The 9.96 mm rod of an oil damper has to be joined to a hardened 12 mm pin that crosses it at right angles and drives it with up to 1.7 kN, both pushing and pulling; 1,000 joints are needed a year. With the pin's axis as datum, the rod comes from below and ends 7 mm short of it, and it has a cross hole for a 4 mm hardened dowel, 20 mm long, at 16 mm below, at right angles to the 12 mm pin. The joint swivels on the pin as the damper works, and at the end of the stroke the damper's cap comes up to 33 mm below the pin's axis.

Since rod and pin meet in line, a short sleeve with cross holes does the job. I turn it from C45, 25 mm across, with a 10 mm bore right through that takes the rod.

A 12.1 mm cross hole runs on the pin. The bore takes away its middle, so the pin bears on 15 mm of length: 1.7 kN / (12 × 15) = 9.4 MPa, low enough for steel on a hardened pin at this slow swivel. A 4 mm hole, 16 mm lower and turned by 90°, takes the dowel. In double shear the dowel sees 1.7 kN / 25 mm² = 68 MPa. The dowel's 20 mm also stays inside the 25 mm sleeve.

The sleeve goes 13 mm above the pin's axis, which leaves 7 mm of metal over the hole, and 24 mm below it, 8 mm past the dowel's axis. That still clears the cap by 9 mm.

The part in build123d (millimetres):

```python
"""Damper eye."""

from build123d import *

CUT = Mode.SUBTRACT
CRANK_PIN_D = 12
DAMPER_ROD_D = 10
EYE_D = 25
EYE_ENDS = (-24, 13)
EYE_PIN = -16
CROSS_PIN_D = 4


def aim(origin, way, x_dir=None):
    """A place whose z runs along way."""
    return Location(Plane(origin=origin, x_dir=x_dir, z_dir=way))


def tube(d, bore, length):
    with BuildPart() as piece:
        with BuildSketch():
            Circle(d / 2)
            Circle(bore / 2, mode=CUT)
        extrude(amount=length)
    return piece.part


with BuildPart() as eye:
    add(Pos(0, 0, EYE_ENDS[0]) * tube(EYE_D, DAMPER_ROD_D, EYE_ENDS[1] - EYE_ENDS[0]))
    with Locations(Rot(0, 90, 0)):
        Hole(CRANK_PIN_D / 2 + 0.05)
    with Locations(aim((0, 0, EYE_PIN), (0, 1, 0))):
        Hole(CROSS_PIN_D / 2)

result = eye.part
```
